- Stiffens the 2 mm skin of a tall cabinet door, so that a gasket round the door's edge seals at the corners.
- Datum: the horizontal line midway between the cabinet's fixed strips named below, and the rear of the door's skin.
- Two uprights, 30 mm wide and 50 mm deep, stand on the skin with 930 mm between them. One tie joins them near the top and one near the bottom, with its centre 899 mm from the datum.
- Fixed steel strips of the cabinet begin 924 mm above and below the datum. The tie must pass them as the door shuts.
- The door hangs on a pivot at the top and the bottom of one side. One latch, about midway up the other side, holds it shut and the gasket squeezed by 3 mm.
- Load: the gasket's push, taken as 0.3 N per mm of length until it is measured.
- Clean, dry inside.
- 120 a year.

Only bending away from the gasket matters, so the tube's long side stands square to the skin. Tube of 50 × 30 × 2 has a second moment of 9.5 cm⁴ in that direction. Under 0.3 N/mm over 930 mm it gives 0.15 mm between the uprights, which a soft gasket follows. The corners on the latch side give more, because the upright there is held only near mid-height. The door is laid out for 0.6 mm at its corners, of the 3 mm by which the gasket is squeezed. That rests on the uprights and the skin as well as the tie, and is to be checked on the first door.

The narrow side is 30 mm. That puts the tie's outer face 914 mm from the datum line, 10 mm clear of the fixed strips. It also matches the uprights, so all four members lie flush on the skin and come from one stock size.

The tie is sawn square to 930 mm and welded to both uprights and the skin, then powder coated with the door. A folded sheet stiffener would need its own bends and would twist more easily than closed tube.

The model, in FreeCAD:

```python
"""Door tie.

The origin is the middle of one end, not the brief's datum: x runs along the tie, y up and down the door,
and z away from the skin, whose rear lies at z = -25. The datum line is 899 away along y.
"""

import FreeCAD as App
import Part
from FreeCAD import Vector

DOOR_TUBE = (30, 50, 2)
DOOR_FRAME_X = (-880, 80)


def rounded_bar(w, h, r, length):
    """Bar along x from x = 0, centred in y and z, with its long edges rounded."""
    bar = Part.makeBox(length, w, h, Vector(0, -w / 2, -h / 2))
    long_edges = [e for e in bar.Edges if abs(e.CenterOfMass.x - length / 2) < 1e-6]
    return bar.makeFillet(r, long_edges)


def box_tube(size, length):
    """Tube (w along y, h along z, wall) from x = 0."""
    w, h, wall = size
    outer = rounded_bar(w, h, 2 * wall, length)
    inner = rounded_bar(w - 2 * wall, h - 2 * wall, wall, length)
    return outer.cut(inner)


def extent(pair):
    return pair[1] - pair[0]


size = DOOR_TUBE
length = extent(DOOR_FRAME_X) - DOOR_TUBE[0]

result = box_tube(size, length)
Part.show(result)
```
